An intermediate gear in a crane tong's slew drive turns on a fixed pin and needs a bearing.

- Pin: quenched and tempered steel, 35.04 across.
- Gear: 42 wide, bore 45. The bearing turns with it.
- The gear sits in a steel window 46 high and mustn't rub on it.
- Radial load is 38.5 kN in running and 57.7 kN for moments when a clutch slips.
- Speed is about 5.5 rpm, in short runs with long rests; half a turn of the tong is 1.4 turns of the gear.
- Once the drive is assembled, nobody can reach this bearing with a grease gun.
- 20 a year, in a dusty yard.

The load is high and the speed low: 38,500 / (35 × 43.5) = 25 N/mm² at about 0.01 m/s. A needle bearing could fit into the 5 mm of wall, but it would need fresh grease, so I use a turned bronze bush.

As no grease gets there later, the bush brings its own lubricant. Forty-two 6 mm holes go through the wall, in seven rows of six, 5.5 apart, to be filled with graphite. Each row is turned by 30° against the next, so that a plug passes the loaded side of the pin at every 30° of turn.

Three rows, 14 apart, would leave most of the pin dry: their tracks would wipe 3 × 6 = 18 of the bore's 43.5 mm between chamfers, and 0.5 of float can't carry graphite across the 8 mm bands between them. The tracks of seven rows overlap by 0.5 and wipe 6 × 5.5 + 6 = 39 mm. The holes take a quarter of the bore, so the bronze between them carries 25 / 0.75 = 33 N/mm² in running and 50 when the clutch slips, which it bears at this speed.

The outside is 45.06, for a press fit. The bore is made 35.16, because it closes by about 0.06 in pressing and should still run free on the pin. At 45.5 long the bush stands 1.75 out of each side of the gear and takes the end contact in the window, with 0.5 of float. All four edges are chamfered.

The model, in CadQuery:

```python
"""Idler bush."""

import cadquery as cq

IDLER_PIN_D = 35
IDLER_BUSH_OD = 45
IDLER_BUSH_L = 45.5
PLUG_D, PLUG_Z = 6, (-16.5, -11, -5.5, 0, 5.5, 11, 16.5)  # rows of graphite plugs in the idler's bush, whose tracks overlap
RUN_FIT = 0.1
PRESS_FIT = 0.06
LEAD = 1


def sleeve(bore, d, z0, z1, lead=LEAD):
    """The section of a ring with all four edges broken."""
    return [(bore + 2 * lead, z0), (d - 2 * lead, z0), (d, z0 + lead), (d, z1 - lead),
            (d - 2 * lead, z1), (bore + 2 * lead, z1), (bore, z1 - lead), (bore, z0 + lead)]


IDLER_BUSH_SECTION = sleeve(IDLER_PIN_D + RUN_FIT + PRESS_FIT, IDLER_BUSH_OD + PRESS_FIT, -IDLER_BUSH_L / 2, IDLER_BUSH_L / 2)

# the graphite that fills its holes is not drawn
bush = (
    cq.Workplane("XZ")
    .polyline([(d / 2, z) for d, z in IDLER_BUSH_SECTION])
    .close()
    .revolve(360, (0, 0, 0), (0, 1, 0))
)

plug = cq.Workplane("YZ").circle(PLUG_D / 2).extrude(-((IDLER_BUSH_OD - IDLER_PIN_D) / 2 + LEAD)).val()
for k, z in enumerate(PLUG_Z):
    row = (
        cq.Workplane("XY", origin=(0, 0, z))
        .polarArray((IDLER_BUSH_OD + PRESS_FIT) / 2, 30 * k, 360, 6)
        .eachpoint(lambda place: plug.moved(place), useLocalCoordinates=True)
    )
    bush = bush.cut(row)

result = bush
```
